A wafer robot hangs by its top flange, and four of these parts, 800 a year, hold its base plate 313 mm below, face to face. They stand on a 226 mm circle: below, each meets an M6 thread that runs 8 mm through the base plate; above, an M6 screw comes through the flange and reaches 10 mm past its face, and a sheet cover passes 6.5 mm outside each part's axis. The base holds the turning drive, whose peak torque of 4.8 N m about the circle's centre the four share, and on the bench they bear the robot's 17 kg, always in dry clean-room air.

Twist decides the section, not weight. The torque puts 4.8 / (4 × 0.113) = 10.6 N sideways on each post. With both ends clamped, a 12 mm steel bar 313 mm long gives 0.13 mm; aluminium would give about three times that. The cover leaves room for 13 mm, so 12 mm bright bar fits as it comes.

Both ends are turned in a collet. The foot is an M6 stud 8 mm long, as deep as the plate's thread, with its neck relieved to 4.6 mm so that the shoulder seats flat. The head is tapped 12 mm deep for the 10 mm of screw. Two flats, 10 mm across and 12 to 24 mm above the foot, take a spanner.

Free-cutting steel turns quickly at 800 a year, but it rusts, so the post is nickel-plated.

The model, in FreeCAD:

```python
"""Frame post."""

import FreeCAD as App
import Part
from FreeCAD import Vector

LEAD = 0.4
PITCH = {2: 0.4, 2.5: 0.45, 3: 0.5, 4: 0.7, 5: 0.8, 6: 1, 8: 0.75, 10: 1, 12: 1, 20: 1}  # fine from M8
FLANGE_Z = 340
LIP_H = 3
POST_D, POST_STUD, POST_FLATS, POST_FLAT_Z = 12, 8, 10, (12, 24)
BASE_H = 24


def tapped(m, length):
    core = round(m - PITCH[m], 2)
    r = core / 2
    depth = length + 3 * PITCH[m]
    wall = [(m / 2, 0.02), (m / 2, -length), (r, -length), (r, -depth)]
    return turned([(0, 0.02), *wall, (0, -depth - 0.3 * core)])


def section(profile):
    """Half section of a turned piece from corners (r, z); a third number chamfers that corner."""
    corners = [Vector(corner[0], 0, corner[1]) for corner in profile]
    points = []
    for i, corner in enumerate(profile):
        p = corners[i]
        if len(corner) == 3:
            for q in (corners[i - 1], corners[(i + 1) % len(corners)]):
                points.append(p + (q - p).normalize() * corner[2])
        else:
            points.append(p)
    return Part.Face(Part.makePolygon(points + points[:1]))


def turned(profile):
    return section(profile).revolve(Vector(0, 0, 0), Vector(0, 0, 1), 360)


POST_L = FLANGE_Z - LIP_H - BASE_H
POST_PROFILE = [(0, -POST_STUD), (3, -POST_STUD, 0.7), (3, -2), (2.3, -2), (2.3, 0), (POST_D / 2, 0, LEAD), (POST_D / 2, POST_L, LEAD), (0, POST_L)]

post = turned(POST_PROFILE)
for y in (POST_FLATS / 2, -POST_FLATS / 2 - POST_D):  # spanner flats
    post = post.cut(Part.makeBox(POST_D, POST_D, POST_FLAT_Z[1] - POST_FLAT_Z[0], Vector(-POST_D / 2, y, POST_FLAT_Z[0])))
post = post.cut(tapped(6, 12).translated(Vector(0, 0, POST_L)))

result = post
Part.show(result)
```
